To lift an instrument's arm, a roller climbs the 15 mm thick edge of a frame plate, and this piece carries that roller under a sliding carriage. From the roller's centre, the carriage's flat underside is 116 mm up and spans 2 to 81 mm along the travel, 34 mm wide. It offers an M8 screw at 47 mm, M4 threads at 57 mm and 11 mm either side of the middle, and 4.02 mm slip holes for 4 mm dowels at 20 and 68. The roller is 40 mm in diameter, turns on a 10 mm pin and is 15.9 mm wide over its bushes. It may push with 520 N along the travel, and nothing else may touch the edge. Four a year, for indoor use.

The push acts 116 mm below the joint, so the joint tries to open at its inner end. About the outer edge at 79 mm, the M8 screw at 47 mm must hold 520 × 116 / 32 = 1.9 kN, well within its preload. The dowels take the shear and fix the position.

I mill it from 6061-T6, 34 mm wide like the carriage's foot. Pockets in both faces leave a 12 mm web and one slanting full-width rib; the web alone sees about 5 MPa. Above them an 11 mm flange takes the M4 heads from below.

The lower end is a fork with a 16 mm slot and 9 mm cheeks. Its pin bore is 9.98 mm for a press fit. The nose has a 19 mm radius, 1 mm less than the roller's, so only the roller meets the edge. Pocket corners have 6.5 mm radii for a stout cutter.

The model, in build123d:

```python
"""Lug. The origin lies 158 mm above the roller's centre, in the middle of the width; x runs outward along the travel and z up."""

import math
from build123d import *

ROLLER_DROP = 158
AXLE_D = 10
SADDLE_W = 34
SADDLE_LOW = -42
LUG_X, LUG_NOSE, LUG_WEB, LUG_POCKET_Z, LUG_SLOT, LUG_SLOT_Z = (3, 79), 19, 12, (-53, -124), 16, -135
LUG_RIB = ((30, 46), (6, 22))  # the rib's edges at the top and the bottom of the pockets
LUG_SCREW_X, LUG_SCREW_Y = 57, 11
LUG_BOLT_X = 47
LUG_DOWEL_X = (20, 68)
PITCH = {3: 0.5, 4: 0.7, 5: 0.8, 6: 1, 8: 1.25, 10: 1.5}
CLEAR = {3: 3.4, 4: 4.5, 5: 5.5, 6: 6.6, 8: 9}
PRESS = -0.02
X, Y, Z = Vector(1, 0, 0), Vector(0, 1, 0), Vector(0, 0, 1)
UP = (Align.CENTER, Align.CENTER, Align.MIN)
CUT = Mode.SUBTRACT


def front(y):
    """Sketch plane with x and z; a negative extrude runs toward +y."""
    return Plane((0, y, 0), x_dir=X, z_dir=-Y)


def block(xs, ys, zs, mode=Mode.ADD):
    with Locations((min(xs), min(ys), min(zs))):
        Box(abs(xs[1] - xs[0]), abs(ys[1] - ys[0]), abs(zs[1] - zs[0]), align=Align.MIN, mode=mode)


def pair(half, middle=0):
    return middle - half, middle + half


def outline(*points, mode=Mode.ADD):
    turn = sum(a[0] * b[1] - b[0] * a[1] for a, b in zip(points, points[1:] + points[:1]))
    Polygon(*(points if turn > 0 else points[::-1]), align=None, mode=mode)


def tangent(spot, centre, radius, way):
    """Where a line from the spot touches a circle."""
    angle = math.atan2(spot[1] - centre[1], spot[0] - centre[0]) + way * math.acos(radius / math.dist(spot, centre))
    return centre[0] + radius * math.cos(angle), centre[1] + radius * math.sin(angle)


def pin(spots, way, d, length, mode=Mode.ADD):
    with Locations(*[Plane(spot, z_dir=way) for spot in spots]):
        Cylinder(d / 2, length, align=UP, mode=mode)


def lead_in(spots, way, d, size):
    with Locations(*[Plane(spot, z_dir=way) for spot in spots]):
        Cone(d / 2 + size, d / 2, size, align=UP, mode=CUT)


def bore(spots, way, d, depth, lead=0):
    pin(spots, way, d, depth, CUT)
    if lead:
        lead_in(spots, way, d, lead)


def tapped(spots, way, m, engaged):
    """A blind thread for a screw that enters by `engaged`, with room for the tap's lead."""
    bore(spots, way, m, engaged + 1.6 * PITCH[m])
    bore(spots, way, round(m - PITCH[m] + 0.01, 1), engaged + 3.4 * PITCH[m])


top, low = LUG_POCKET_Z
inner, outer = (LUG_X[0], SADDLE_LOW), (LUG_X[1], top + 4)
centre = (0, -ROLLER_DROP)
with BuildPart() as lug:
    with BuildSketch(front(-SADDLE_W / 2)):
        outline(inner, tangent(inner, centre, LUG_NOSE, 1), tangent(outer, centre, LUG_NOSE, -1), outer, (LUG_X[1], SADDLE_LOW))
        with Locations(centre):
            Circle(LUG_NOSE)
    extrude(amount=-SADDLE_W)
    for y in (-SADDLE_W / 2, LUG_WEB / 2):
        with BuildSketch(front(y)) as pockets:
            for k, far in enumerate((-40, 100)):
                outline((far, top), (LUG_RIB[0][k], top), (LUG_RIB[1][k], low), (far, low))
            fillet([v for v in pockets.vertices() if -40 < v.X < 100], 6.5)
        extrude(amount=-(SADDLE_W - LUG_WEB) / 2, mode=CUT)
    block((-40, 60), pair(LUG_SLOT / 2), (-ROLLER_DROP - LUG_NOSE, LUG_SLOT_Z), CUT)
    bore([(0, -SADDLE_W / 2, -ROLLER_DROP)], Y, AXLE_D + PRESS, SADDLE_W, 0.5)
    tapped([(LUG_BOLT_X, 0, SADDLE_LOW)], -Z, 8, 12)
    bore([(LUG_SCREW_X, y, SADDLE_LOW) for y in pair(LUG_SCREW_Y)], -Z, CLEAR[4], SADDLE_LOW - top)
    bore([(x, 0, SADDLE_LOW) for x in LUG_DOWEL_X], -Z, 4 + PRESS, 9.5, 0.3)

result = lug.part
```
